- Removable right side of a pod's round barrel, between stations 740 and 2,440 mm and from 40 degrees below to 40 above the waterline. Other outer panels adjoin all four edges.
- Frames and longerons under it have an outside radius of 273 mm about the pod's axis. Each longeron is a 6061-T6 tee of about 234 mm² that runs on past the bays.
- M4 threads in the longerons: 11 mm inside each long edge, 18 a row.
- M4 threads in the frames: seven at station 750, and four each at 1,050, 1,350, 1,370, 1,885, 1,905 and 2,430.
- Two equipment bays, stations 1,430 to 1,850 and 1,940 to 2,315, reach 30 degrees up and down, with 32 mm corners. Each bay's rim has 14 holes of 4.2 mm, 9.5 mm outside the opening.
- Load: about 48 N per mm of hoop edge, push or pull, factor included (estimate). Rain and airflow.
- Four a year.

It comes off for service yet carries barrel load, so it is a full structural skin held by screws. I use 2 mm 6061-T6, cut flat and rolled to 275 mm outside radius. Where the sheet is whole, the load gives 48 / 2 = 24 MPa; buckling is estimated to start at 27 MPa, so thinner sheet has no margin. Beside a bay only 47.5 mm of sheet is left above and below. Half the load, 48 × 384 / 2 = 9,200 N, would put 9,200 / 95 = 97 MPa in each strip, which may buckle, so there I count on the longerons alone. That adds 9,200 / 234 = 39 MPa to the 24 MPa that each bears with the skin: 63 MPa, against about 90 MPa at which it would buckle between frames (estimate). The load reaches them only through their screws, so every one must be in before flight.

The blank stops 0.5 mm short of each seam. Both bays are cut through it with 32 mm corners.

There are 67 countersunk screw holes. They are 4.8 mm for M4, because rows up to 1.6 m long must line up with the threads under them. The 28 holes round the bays are 4.2 mm for flush rivets, since the rims stay on the skin. A rivet's sink is 1.25 mm deep and leaves 0.75 mm of full-size hole.

The part in build123d (millimetres):

```python
"""Right skin.

The origin is on the pod's axis at station 2,440; z runs forward and y up.
Angles start at the left waterline and rise over the top, so the skin's middle is at 180 degrees, on -x.
"""

from collections import namedtuple
from functools import cache
from math import cos, degrees, radians, sin, tan
from build123d import *

R = 275
SKIN = 2
SEAM_GAP = 0.5
SEAM = 40
LONGERON_ANGLES = (SEAM, 180 - SEAM, 180 + SEAM, 360 - SEAM)  # upper pair, then lower pair
NOSE_JOINT, RING_JOINT, RING_Y, MID_JOINT, PANEL_JOINT, TAIL_JOINT = 320, 740, 1050, 2440, 3020, 3310
MAIN_Y = (1360, 1895)  # bulkheads ahead of the bays and between them
SPLICE_Y = (MID_JOINT, PANEL_JOINT)
ROW = 10  # from a seam to its row of fasteners
SKIN_SCREW_HOLE = 4.8  # ISO 273 coarse for M4, as the rows are long
HOOP_ANGLES = range(10, 360, 20)
SPLICE_ANGLES = [a for a in range(0, 360, 10) if a not in LONGERON_ANGLES]  # closer, as no longeron crosses the joint that carries the nose
FORWARD_BAY, AFT_BAY = (1430, 1850), (1940, 2315)
BAY_ANGLE = 30
BAY_CORNER = 32
BAY_LAP = 19
INSPECTION_Y, INSPECTION_ANGLE, INSPECTION_SIZE = 883, 23, (118, 106)  # cover over a hand hole to the inlet chamber
DRAIN, DRAIN_Y = 5, (700, 1000, 1200, 1630, 2170, 2730)
OUTLET_Y, OUTLET_SLOT = 3170, (150, 10)  # air outlet in the belly
CHIN = -30
ROOF_Z = R * sin(radians(SEAM))
RECESS_Y = 340
DECK_END = 718
FRONT_LUG, LUG_SPACING = 2166, 356  # the pod balances within 75 of the lugs' middle
LUG_Y = (FRONT_LUG, FRONT_LUG + LUG_SPACING)
LUG = 60
FLANGE = 44
PYLON_CORE = 80
Bore = namedtuple("Bore", "at along d depth tap tap_depth sink ream fine", defaults=(0, 0, 0, False, 0))
Fold = namedtuple("Fold", "t start heading steps")  # a sheet's middle line: flats as lengths, bends as (radius, degrees to the left)
FLUSH_HEAD, CLINCH_HOLE = 6.6, {4: 5.4, 5: 6.35}
Z = Vector(0, 0, 1)
SIDES = (1, -1)


def polar(r, angle, z=0.0):
    return Vector(r * cos(radians(angle)), r * sin(radians(angle)), z)


def arc_angle(length):
    """Degrees that a length takes up round the barrel."""
    return degrees(length / R)


def spread(first, last, count):
    return [first + (last - first) * k / (count - 1) for k in range(count)]


def through(at, along, d, thickness, sink=0, ream=False):
    return Bore(Vector(at), along, d, thickness + 0.3 * d + 1.5, sink=sink, ream=ream)


def flush(at, along):
    """The countersunk hole of a flush rivet or screw in a skin."""
    return through(at, along, 4.2, SKIN, FLUSH_HEAD + 0.1)


def radial(spots, r, d, t, sink=0):
    return [through(polar(r, a, z), -polar(1, a), d, t, sink) for a, z in spots]


def seat(bore, lift=0.0):
    """The place of a fastener at the mouth of a hole."""
    return Plane(bore.at - bore.along * lift, z_dir=-bore.along).location


@cache
def cutter(d, depth, tap, tap_depth, sink):
    mouth = (tap or d) / 2
    side = [(sink / 2 - 0.05, 0.5), (sink / 2 - 0.05, -0.05), (mouth, mouth - sink / 2)] if sink else [(mouth, 0.5)]
    side += [(mouth, -tap_depth), (d / 2, -tap_depth)] if tap else []
    outline = [(0, 0.5), *side, (d / 2, 0.3 * d - depth), (0, -depth)]
    return Solid.revolve(Face(Wire.make_polygon([polar(r, 37, z) for r, z in outline])), 360, Axis.Z)


def drill(bores):
    """Cuts the holes in the part being built."""
    if bores:
        add([cutter(*bore[2:7]).moved(seat(bore)) for bore in bores], mode=Mode.SUBTRACT)


def walk(fold, side=0.0):
    """Start, middle and end of each flat and bend, side to the left of the sheet's middle."""
    at, heading, runs = Vector(fold.start), fold.heading, []
    for step in fold.steps:
        radius, turn = step if isinstance(step, tuple) else (0, 0)
        inward = heading + (90 if turn > 0 else -90)
        spots = [at + (polar(radius, inward) - polar(radius, inward + turn * f) if turn else polar(step * f, heading)) for f in (0, 0.5, 1)]
        runs.append([spot + polar(side, heading + turn * f + 90) for spot, f in zip(spots, (0, 0.5, 1))])
        at, heading = spots[-1], heading + turn
    return runs


def folded(fold):
    """The section of a bent or rolled sheet."""
    left, right = walk(fold, fold.t / 2), walk(fold, -fold.t / 2)
    with BuildSketch(mode=Mode.PRIVATE) as section:
        with BuildLine():
            for step, (start, middle, end) in zip(2 * list(fold.steps), left + right):
                if isinstance(step, tuple):
                    ThreePointArc(start, middle, end)
                else:
                    Line(start, end)
            Line(left[0][0], right[0][0])
            Line(left[-1][2], right[-1][2])
        make_face()
    return section.sketch


def rolled(outside, t, first, last):
    return Fold(t, polar(outside - t / 2, first), first + 90, ((outside - t / 2, last - first),))


def between_frames(first, last, count):
    return spread(first, last, 2 * count + 1)[1::2]


TOP_AND_BELLY = [a for a in HOOP_ANGLES if abs(polar(R, a).Y) > ROOF_Z]
CLEAR_OF_BEAM = [a for a in HOOP_ANGLES if a != 90]
MID_SEAM_Y = [y for span in ((RING_JOINT, RING_Y, 3), (RING_Y, MAIN_Y[0], 3), (*MAIN_Y, 6), (MAIN_Y[1], MID_JOINT, 6)) for y in between_frames(*span)]
ACCESS_SEAM_Y, AFT_SEAM_Y = between_frames(*SPLICE_Y, 8), between_frames(PANEL_JOINT, TAIL_JOINT, 3)
SEAM_ROWS = [side * arc_angle(ROW + 1) for side in SIDES]
DECK_RIVET_Y = spread(RECESS_Y + 20, DECK_END - 20, 12)
DECK_ROW = 5
SPLICE_FRONT_ANGLES = [a for a in SPLICE_ANGLES if a not in (360 + CHIN, 180 - CHIN)]
LEFT_SEAMS, RIGHT_ANGLES = (SEAM, 360 - SEAM), [a for a in SPLICE_ANGLES if abs(a - 180) < SEAM]
RING_SPOTS = [*((a, RING_JOINT + ROW) for a in SPLICE_ANGLES), *((a, RING_Y) for a in HOOP_ANGLES)]
BARREL_RIVETS = [*((a, RING_JOINT - ROW) for a in SPLICE_FRONT_ANGLES),
                 *((a, y) for a, y in RING_SPOTS if a not in RIGHT_ANGLES),
                 *((a + row, y) for a in LEFT_SEAMS for row in SEAM_ROWS for y in MID_SEAM_Y),
                 *((a, y) for a in (SEAM + DECK_ROW, 180 - SEAM - DECK_ROW, 180 - CHIN + DECK_ROW, 360 + CHIN - DECK_ROW) for y in DECK_RIVET_Y)]
BARREL_SCREWS = [*((a, NOSE_JOINT + ROW) for a in TOP_AND_BELLY),
                 *((a, y + side * ROW) for y in MAIN_Y + SPLICE_Y for side in SIDES for a in CLEAR_OF_BEAM),
                 *((a, TAIL_JOINT - ROW) for a in HOOP_ANGLES),
                 *((a + row, y) for a in LONGERON_ANGLES for row in SEAM_ROWS for y in ACCESS_SEAM_Y)]
PANEL_SCREWS = [*((a + row, y) for a in LONGERON_ANGLES for row in SEAM_ROWS for y in AFT_SEAM_Y + MID_SEAM_Y * (a not in LEFT_SEAMS)),
                *((a, y) for a, y in RING_SPOTS if a in RIGHT_ANGLES)]
INSPECTION_SCREWS = [(INSPECTION_ANGLE + arc_angle(u * (INSPECTION_SIZE[0] / 2 - ROW)), side * (INSPECTION_SIZE[1] / 2 - ROW)) for u in spread(-1, 1, 4) for side in SIDES]
Skin = namedtuple("Skin", "first last front aft")
RIGHT_SKIN = Skin(180 - SEAM, 180 + SEAM, RING_JOINT, MID_JOINT)
UMBILICAL_Y = 2660
SKIN_OPENINGS = [*((90, y, PYLON_CORE + 4, LUG + 4, 3) for y in LUG_Y), (90, UMBILICAL_Y, FLANGE + 4, FLANGE + 4, 3),
                 (INSPECTION_ANGLE, INSPECTION_Y, INSPECTION_SIZE[0] - 3 * ROW, INSPECTION_SIZE[1] - 4 * ROW, 15)]


def skin_fold(skin):
    return rolled(R, SKIN, skin.first + arc_angle(SEAM_GAP), skin.last - arc_angle(SEAM_GAP))


def on_skin(skin, spots):
    return [(a, skin.aft - y) for a, y in spots if (a - skin.first) % 360 < skin.last - skin.first and skin.front < y < skin.aft]


def skin_bores(skin):
    return ([flush(polar(R, a, z), -polar(1, a)) for a, z in on_skin(skin, BARREL_RIVETS)]
            + radial(on_skin(skin, BARREL_SCREWS + PANEL_SCREWS), R, SKIN_SCREW_HOLE, SKIN, FLUSH_HEAD + 0.1)
            + radial(on_skin(skin, [(a, INSPECTION_Y - z) for a, z in INSPECTION_SCREWS]), R, CLINCH_HOLE[4], SKIN)
            + [through(polar(R, a, z), -polar(1, a), DRAIN, SKIN) for a, z in on_skin(skin, [(270, y) for y in DRAIN_Y])])


def opening_form(half_angle, length, corner):
    """An opening about +x with edges square to the skin; z = 0 at its middle."""
    with BuildPart() as part:
        for reach in (R - 60, R + 5):
            with BuildSketch(Plane.YZ.offset(reach)):
                RectangleRounded(2 * reach * tan(radians(half_angle)), length, corner)
        loft(ruled=True)
    return part.part


def bay_form(bay, grow):
    """A bay's outline, grown all round."""
    return opening_form(BAY_ANGLE + arc_angle(grow), bay[1] - bay[0] + 2 * grow, BAY_CORNER + grow)


def round_bay(bay, grow, pitch, upright):
    """(angle, z) of a row of fasteners that runs round a bay, grow outside its edge."""
    half, top = (bay[1] - bay[0]) / 2, BAY_ANGLE + arc_angle(grow)
    along = spread(BAY_CORNER - half, half - BAY_CORNER, round(2 * (half - BAY_CORNER) / pitch) + 1)
    return [(side * top, z) for side in SIDES for z in along] + [(a, side * (half + grow)) for side in SIDES for a in upright]


def bay_rivet_spots(bay):
    return round_bay(bay, BAY_LAP / 2, 115, (-20, 0, 20))


BARREL_RIVETS += [(turn + a, sum(bay) / 2 - z) for turn in (0, 180) for bay in (FORWARD_BAY, AFT_BAY) for a, z in bay_rivet_spots(bay)]
skin = RIGHT_SKIN

with BuildPart() as part:
    extrude(Pos(Z=SEAM_GAP) * folded(skin_fold(skin)), skin.aft - skin.front - 2 * SEAM_GAP, Z)
    for bay in (FORWARD_BAY, AFT_BAY):
        for a, z in on_skin(skin, [(0, sum(bay) / 2), (180, sum(bay) / 2)]):  # the right side's bays
            add(Pos(Z=z) * Rot(Z=a) * bay_form(bay, 0), mode=Mode.SUBTRACT)
    for angle, y, width, length, corner in SKIN_OPENINGS:
        for a, z in on_skin(skin, [(angle, y)]):
            add(Pos(Z=z) * Rot(Z=a) * opening_form(arc_angle(width / 2), length, corner), mode=Mode.SUBTRACT)
    for a, z in on_skin(skin, [(a, OUTLET_Y) for a in range(255, 286, 5)]):
        with BuildSketch(Plane(polar(R, a, z), Z, polar(1, a))):
            SlotOverall(*OUTLET_SLOT)
        extrude(amount=5, both=True, mode=Mode.SUBTRACT)
    drill(skin_bores(skin))

result = part.part
```
